Behind the flexible film on a pipette controller's control panel, two identical plungers carry a fingertip's press to two switches. This part is the plunger. Depths are measured from the film's underside.

- Guide: a 3.5 mm hole through the panel, from 0.5 to 2.53 mm deep, below a dish 8.6 mm wide.
- Switch: a button 2.4 mm across with its top 3.63 mm deep. It moves 0.25 mm and clicks at 1.6 N. Its case, 4.2 x 3.2 mm, starts 4.33 mm deep.
- The finger presses with about 3 N at the end of the stroke.
- The panel must never hold the switch down.
- The film must not be creased or cut.
- The plunger is laid in from behind and must not fall out at the front before the film is on.
- The two stand 10 mm apart.
- 20,000 a year, for use at 5 to 40 °C.

This plunger has to fill the distance from film to switch without ever pressing the switch by itself. It is moulded in polycarbonate, which is stiff and shrinks little, so its length holds. Strength hardly matters: 3 N on the end's 2.3 mm flat is 3 / 4.2 = 0.7 MPa.

The shank is 3.2 mm across and narrows to 3.1 mm at the top, so it slides freely in the 3.5 mm hole and leaves the mould easily. It ends level with the film's underside. Its top edge is rounded by 0.4 mm, because the film bends over it at every press.

A flange 5 mm across and 0.8 mm thick rests on the button. It is 0.75 mm wider than the hole all round, so the key can't drop out at the front. Its upper face lies 0.3 mm behind the panel. Without that gap, a slightly thick flange would be trapped between panel and button and keep the switch closed.

The model, in build123d:

```python
"""Key, with its shank up. Z = 0 is the flange's upper face; the film's underside is at z = 2.825.

PANEL_BACK is measured from the film's outer face, which lies OVERLAY_T above its underside.
"""

from build123d import *

PANEL_BACK = 2.65
OVERLAY_T = 0.125
KEY_D = 3.2
KEY_FLANGE = 0.8
KEY_RIM_D, KEY_SEAT = KEY_D + 1.8, PANEL_BACK + 0.3  # the key's play keeps it from holding its switch down
UP, DOWN = (Align.CENTER, Align.CENTER, Align.MIN), (Align.CENTER, Align.CENTER, Align.MAX)

with BuildPart() as key:
    Cone(KEY_D / 2, KEY_D / 2 - 0.05, KEY_SEAT - OVERLAY_T, align=UP)
    fillet(key.edges().sort_by(Axis.Z)[-1], 0.4)
    Cylinder(KEY_RIM_D / 2, KEY_FLANGE, align=DOWN)

result = key.part
```
